- What it does: it spreads the light of an LED strip across the end of a mobile robot, and closes the slot in which the strip lies.
- Datum: the robot's centre on the floor; x toward this end, y left, z up.
- LED strip: 300 mm long, centred on y = 0; its LEDs face outward at x = 355.5, 33 mm apart.
- Below: a ledge at z = 180, level out to x = 393. From x = 395 a skirt carries it on to x = 440, and falls 2.4 mm on the way. Above: a hollow cover whose edge is at z = 212, x = 445.
- At one end a safety scanner stands on x = 388, y = 233, about 85 mm across at ledge height. Its beam runs at about z = 190 and must pass along the whole end of the robot, at x = 388.
- At the other end a corner piece starts at y = −181.
- Indoors, with changes of 30 °C. Twenty a year.

The light has to come out without anything standing in the scanner's beam. I use 3 mm opal acrylic, laser cut and bent hot once into an L.

The upright leg is centred on x = 360. That puts it 3 mm in front of the LEDs and 26.5 mm behind the beam. It ends at z = 214, 2 mm above the cover's edge, so no gap shows to anyone standing; only an eye near the floor sees over it. The flat leg covers the ledge out to x = 435, and at 3 mm thick it stays under the beam. It is taped to the level part, and its outer edge stands 2 mm clear of the skirt.

The main strip is 360 mm long. A 30 °C rise adds 360 × 0.00007 × 30 = 0.8 mm, and there is 1 mm before the corner piece. There are no screw holes: elastic tape lets it move.

On the scanner's side the flat leg runs on to y = 200 and is cut to a 94 mm circle, nearly 5 mm clear of the scanner. So close to the LEDs, they will still show as brighter spots.

The model, in CadQuery:

```python
"""End diffuser."""

import cadquery as cq

LEDGE_Z = 180
COVER_Z = 212
SKIRT_DEPTH = 45
SCANNER_AT = (388, 233)
SCANNER_D = 90
RIM = 395
LIGHT = 180
DIFFUSER_T = 3
DIFFUSER_BACK = 35

edge = RIM + SKIRT_DEPTH - 5
back = RIM - DIFFUSER_BACK - DIFFUSER_T / 2
top = COVER_Z + 2
inner, outer = DIFFUSER_T, 2 * DIFFUSER_T  # bend radii

# A folded strip, drawn in side view
strip = (
    cq.Workplane("XZ")
    .moveTo(edge, LEDGE_Z)
    .lineTo(back + outer, LEDGE_Z)
    .tangentArcPoint((-outer, outer))
    .lineTo(back, top)
    .lineTo(back + DIFFUSER_T, top)
    .lineTo(back + DIFFUSER_T, LEDGE_Z + DIFFUSER_T + inner)
    .tangentArcPoint((inner, -inner))
    .lineTo(edge, LEDGE_Z + DIFFUSER_T)
    .close()
    .extrude(LIGHT, both=True)
)

# The ledge runs on towards the scanner and is cut out around it
ledge = (
    cq.Workplane("XY", origin=(RIM, 0, LEDGE_Z))
    .box(edge - RIM, LIGHT + 20, DIFFUSER_T, centered=False)
)
scanner = (
    cq.Workplane("XY", origin=(*SCANNER_AT, LEDGE_Z))
    .circle((SCANNER_D + 4) / 2)
    .extrude(DIFFUSER_T)
)

result = strip.union(ledge).cut(scanner)
```
